No finger may reach the fan on top of our vertical pump motor, yet the fan must draw its air from above. The cover does both jobs: it lets air in at the top and turns it down along the motor's fins.

Take heights from the top face of the motor frame, whose fins reach 140 mm across. Four posts stand on it, 141.4 mm across their outsides and 21 mm high, each with a radial M5 thread at +14 mm, 90° apart. The fan is 114 mm across and turns at 3,400 rpm between +14 and +41 mm.

The terminal box rises past the frame's top at one side, its flat back 72.6 mm from the axis and its middle 38° from the nearest thread. Nothing may stand higher than +86 mm.

The cover carries no load beyond handling. Coolant splashes it from all sides. Quantity: 3,000 a year.

The fan needs a guard that is also an air duct, and a round steel cup is both. It is drawn from 1.2 mm DC01 and painted against the coolant. The blank is about 210 mm for a 144 mm cup, a ratio of 1.5, so one stroke is enough. The 14 mm outer corner radius lets the sheet flow and turns the air downward.

The cup is 144 mm across: 0.1 mm a side over the posts, and 0.6 mm clear of the terminal box. Its lower edge stops 0.5 mm above the frame.

The top has 78 holes of 7 mm, too small for a finger, with the blades 11 mm below the outer face. Together they open 78 × 38.5 = 3,000 mm² to the air. They are pierced after drawing, so they stay round. A crown raised by 3 mm stiffens the perforated top. Four 5.5 mm side holes take the M5 screws into the posts.

CAD program (build123d, mm):

```python
"""Fan cover, built upward from its lower edge at z = 0, which lies 0.5 above the top face of the motor frame.

COVER_Z and COVER_SCREW_Z count from the underside of the pump, where that top face is at 470.
"""

import math
from build123d import *

M5_CLEAR = 5.5
TIE_ANGLES = (45, 135, 225, 315)
COVER_R, COVER_T, COVER_Z, COVER_H, COVER_ROUND, CROWN_R, CROWN_H = 72, 1.2, 470.5, 48.5, 14, 54, 3  # the sheet is stiff enough to tumble
COVER_SCREW_Z, COVER_ANGLES = 484, [a - 7 for a in TIE_ANGLES]
VENT_D, VENT_PITCH, VENT_FIELD = 7, 10, (15, 48)


def tan(angle):
    return math.tan(math.radians(angle))


def radial(radius, angle, z):
    """A place on the side of the motor, its z pointing outward and its y upward."""
    return Rot(0, 0, angle) * Plane((radius, 0, z), x_dir=(0, 1, 0), z_dir=(1, 0, 0)).location


def turned(*outline):
    """A solid of revolution about z from corners (r, z) or (r, z, fillet)."""
    with BuildPart() as solid:
        with BuildSketch(Plane.XZ) as section:
            Polygon(*[p[:2] for p in outline], align=None)
            for r, z, round_ in [p for p in outline if len(p) == 3]:
                fillet(section.vertices().sort_by_distance((r, z))[0], round_)
        revolve(axis=Axis.Z)
    return solid.part


def cover_form(inset, low=0):
    """The room that the fan cover encloses, measured inset under its outer skin."""
    r, h, crown = COVER_R - inset, COVER_H - inset, CROWN_R - inset * tan(22.5)
    return turned((0, low), (r, low), (r, h, COVER_ROUND - inset), (crown + CROWN_H, h, 2 + inset), (crown, h + CROWN_H, 3 - inset), (0, h + CROWN_H))


def vents():
    grid = [((i + j % 2 / 2) * VENT_PITCH, j * VENT_PITCH * math.sqrt(3) / 2) for i in range(-6, 7) for j in range(-6, 7)]
    return [p for p in grid if VENT_FIELD[0] < math.hypot(*p) < VENT_FIELD[1]]


with BuildPart() as cover:
    add(cover_form(0))
    add(cover_form(COVER_T), mode=Mode.SUBTRACT)
    with Locations(*vents()):
        Hole(VENT_D / 2)
    with Locations(*[radial(COVER_R, a, COVER_SCREW_Z - COVER_Z) for a in COVER_ANGLES]):
        Hole(M5_CLEAR / 2, 5)

result = cover.part
```
